Spatter from the evaporation boat and flakes from the fittings above it must not fall through the 213 mm pumping port of a vacuum coater into the valve below, yet gas has to reach the port freely. This part lies on three spacers, 12 mm across and 55 mm high, that stand on the baseplate 118 mm from the port's axis at 120° to each other and take M6 screws. The boat is on the same axis 88 mm above the baseplate, lead-through heads begin 164 mm from the axis, and the part works bare in glow discharge and at 1e-6 mbar, and comes out to be stripped of metal; 30 are made a year.

Flakes fall straight down, so the guard has to be wider than the port. It is a flat disc of 260 mm, which overlaps the 213 mm opening by 23.5 mm all round. It also hides the port from the boat.

Gas passes under it. Above the port's edge the 55 mm gap offers π × 213 × 55 = 36,800 mm², slightly more than the port's 35,600 mm², so the guard is not the narrowest place. The rim stays 34 mm from the lead-through heads.

Three 6.6 mm holes on a 118 mm radius match the spacers. They lie outside the port, with 12 mm from their centres to the rim.

The disc is laser-cut from 1.5 mm 304L sheet and passivated. It weighs about 0.6 kg, carries nothing else, and needs no folds. Bare stainless steel bears the discharge and repeated stripping, and three screws free it.

The part in CadQuery (millimetres):

```python
"""Port guard. Keeps spatter and flakes out of the valve.
The origin is on the port's axis; z = 0 is the guard's underside, 55 above the baseplate."""

import cadquery as cq

SHEET = 1.5
GUARD_R = 118
GUARD_POSTS = (60, 180, 300)
CLEAR = {3: 3.4, 4: 4.5, 5: 5.5, 6: 6.6, 8: 9, 10: 11, 12: 13}


result = (
    cq.Workplane("XY")
    .circle(GUARD_R + 12)
    .extrude(SHEET)
    .faces(">Z")
    .workplane(origin=(0, 0, SHEET))
    .polarArray(GUARD_R, GUARD_POSTS[0], 360, len(GUARD_POSTS))
    .hole(CLEAR[6])
)
```
